- Holds a robot arm's reach gear in a closed grease room on the column's axis. 300 a year, 15 to 35 °C.
- Heights count from the fixed gear ring's top. Ring: 50 mm across, six M3 screws from below on 44 mm, O-ring 38 x 1 on its face.
- Cup turning above it: 35.3 mm across.
- Sealed bearing, free to slide: 37 mm outside, at 22 to 29, under 2.1 mm of spring washer and shim (50 N).
- Column head: face at 58, 44 mm boss down to 50.5. At radius 31: M3 threads at 60, 120, 240 and 300°, 3.2 mm hose at 180°, six 4 mm air ducts from 42°.
- Sensor at 0°: ears 26 mm from the axis, M2.5 screws at 31.5 and 50.5, body 12.7 x 6.3 mm; it reads a 43 mm flag inside.
- Peak torque: 23 N m.
- Bore around: 72 mm, shared with hose and wires.

Gear ring and bearing must share one axis. I turn the housing from aluminium bar and bore both seats from below in one chucking. The bores shrink upwards, 50, 40, 38 and 37.005 mm, so the tool reaches them all, and the bearing can still slide.

Above the bearing a lip, 2.4 mm thick with a 30 mm hole, backs the shim. With the sealed bearing it closes the grease room. The 40 mm step is 0.75 deep and squeezes the 1 mm O-ring by a quarter.

The body is 54 mm outside. That leaves 9 mm beside it for hose and wires, and a wall of 8 mm for the gear's M3 threads. Each screw sees 23 / 0.022 / 6 = 174 N.

A flange, 70 x 4 mm, meets the head and has holes for its screws, hose and ducts. The sensor sits on a milled flat. Its window starts just above the lip and its lower screw hole ends blind, so neither opens the grease room.

The part in CadQuery (millimetres):

```python
"""Reach housing. The gear's closed grease room: the circular spline's seat and the sealed bearing's, in which it slides under the wave washer, are bored in one chucking.
z = 0 is the housing's lower end, 2.5 below the gear ring's top. Heights named _Z or _TOP, but for SENSOR_Z, count from the robot's underside with the lift down, where the ring's top is at 337.5."""

import math
import cadquery as cq

UP = (0, 0, 1)
RIGHT = (1, 0, 0)


def polar(r, angle):
    return r * math.cos(math.radians(angle)), r * math.sin(math.radians(angle))


def circle_of(d, count):
    return [polar(d / 2, 360 * k / count) for k in range(count)]


PITCH = {2.5: 0.45, 3: 0.5}
CLEAR = {3: 3.4}
EDGE = 0.3  # broken edge and lead-in of turned pieces
CLOSE_FIT = 0.005  # play of the bearing's outer ring in its seat, so that it slides
DRILL_POINT = 0.3  # length of a 118 degree point, in drill diameters
SENSOR_HOLES = 19
FLAG_T = 1
COLUMN_SPIGOT_H = 12
TUBE_TOP = 407.5
HEAD_BOSS_D = 44
HEAD_SPIGOT_Z = TUBE_TOP - COLUMN_SPIGOT_H
GEAR_BEARING = (25, 37, 7, 28.8)
WAVE_BORE = 31.4
WAVE_H = 1.6
SHIM_T = 0.5
SHAFT_Z = 356
GEAR_BEARING_Z = 359.5
WAVE_Z = GEAR_BEARING_Z + GEAR_BEARING[2]
SEAL_SEAT_H = 0.75
GALLERY_PORT_R = 31
GALLERY_ANGLE = 180
DUCT_D = 4
DUCT_OUT_R = 31
DUCT_ANGLES = list(range(42, 360, 60))
DUCT_OUTLETS = [polar(DUCT_OUT_R, a) for a in DUCT_ANGLES]
SPLINE_D = 50
SPLINE_TOP = SHAFT_Z - 18.5
CUP_ROOM_D = 38
SPLINE_SEAL_SEAT_D = CUP_ROOM_D + 2  # for the O-ring 38 x 1 on the circular spline's top face
SPLINE_SCREWS = circle_of(44, 6)
HOUSING_D = 54
HOUSING_FLANGE_D = 70
HOUSING_FLANGE_T = 4
SPLINE_PILOT = 2.5
HOSE_HOLE_D = 5
SENSOR_WINDOW_H = 6
HOUSING_SCREWS = [polar(31, a) for a in (60, 120, 240, 300)]
REACH_FLAG_Z = 378
SENSOR_FLAT_R, SENSOR_FLAT_L = 26, 26
SENSOR_Z = REACH_FLAG_Z + FLAG_T / 2 - SPLINE_TOP + SPLINE_PILOT
SENSOR_FACE = cq.Plane(origin=(SENSOR_FLAT_R, 0, SENSOR_Z), xDir=UP, normal=RIGHT)


def turned_outline(z, outside, inside, edge=EDGE):
    """Corners (r, height above z) of a half section. outside, inside: steps (diameter, top) upward from z. Square outer corners are broken."""
    def side(steps):
        starts = [z] + [top for _, top in steps]
        return [(d / 2, h - z) for (d, top), start in zip(steps, starts) for h in (start, top)]

    corners, broken = side(outside) + side(inside)[::-1], []
    for a, b, c in zip(corners[-1:] + corners, corners, corners[1:] + corners[:1]):
        convex = (b[0] - a[0]) * (c[1] - b[1]) > (b[1] - a[1]) * (c[0] - b[0])
        if convex and min(math.dist(a, b), math.dist(b, c)) > 3 * edge:
            broken += [tuple(q + (p - q) * edge / math.dist(n, b) for p, q in zip(n, b)) for n in (a, c)]
        else:
            broken.append(b)
    return broken


def turned(corners):
    return cq.Workplane("XZ").polyline(corners).close().revolve(360, (0, 0, 0), (0, 1, 0))


def tapped(m, depth):
    """A blind thread upward from the origin, with its core hole three pitches deeper, which ends in the drill's point."""
    core_d, core_depth = m - PITCH[m], depth + 3 * PITCH[m]
    return turned([(0, 0), (m / 2, 0), (m / 2, depth), (core_d / 2, depth), (core_d / 2, core_depth),
                   (0, core_depth + DRILL_POINT * core_d)])


def flange_holes(points, d):
    return cq.Workplane("XY", origin=(0, 0, under - z)).pushPoints(points).circle(d / 2).extrude(HOUSING_FLANGE_T)


z, wall, under = SPLINE_TOP - SPLINE_PILOT, WAVE_Z + WAVE_H + SHIM_T, HEAD_SPIGOT_Z - HOUSING_FLANGE_T
low_screw, high_screw = [(SENSOR_FLAT_R, 0, SENSOR_Z + s * SENSOR_HOLES / 2) for s in (-1, 1)]

housing = turned(turned_outline(
    z, [(HOUSING_D, under), (HOUSING_FLANGE_D, HEAD_SPIGOT_Z)],
    [(SPLINE_D, SPLINE_TOP), (SPLINE_SEAL_SEAT_D, SPLINE_TOP + SEAL_SEAT_H), (CUP_ROOM_D, GEAR_BEARING_Z - 1), (GEAR_BEARING[1] + CLOSE_FIT, wall),
     (WAVE_BORE - 1.4, wall + 2.4), (HEAD_BOSS_D, HEAD_SPIGOT_Z)]))

spline_thread = tapped(3, 7)
for x, y in SPLINE_SCREWS:
    housing = housing.cut(spline_thread.translate((x, y, SPLINE_PILOT)))

housing = (
    housing
    .cut(flange_holes(HOUSING_SCREWS, CLEAR[3]))
    .cut(flange_holes([polar(GALLERY_PORT_R, GALLERY_ANGLE)], HOSE_HOLE_D))
    .cut(flange_holes(DUCT_OUTLETS, DUCT_D))
)

flat = cq.Workplane(SENSOR_FACE).rect(SENSOR_FLAT_L, HOUSING_D).extrude(2)
window = cq.Workplane(SENSOR_FACE).rect(14.2, 8).extrude(-SENSOR_WINDOW_H).edges("|X").fillet(2)
low_thread = tapped(2.5, 4.3).rotate((0, 0, 0), (0, 1, 0), -90).translate(low_screw)
high_hole = cq.Workplane("YZ", origin=high_screw).circle(2.5 / 2).extrude(-SENSOR_WINDOW_H)

result = housing.cut(flat).cut(window).cut(low_thread).cut(high_hole)
```
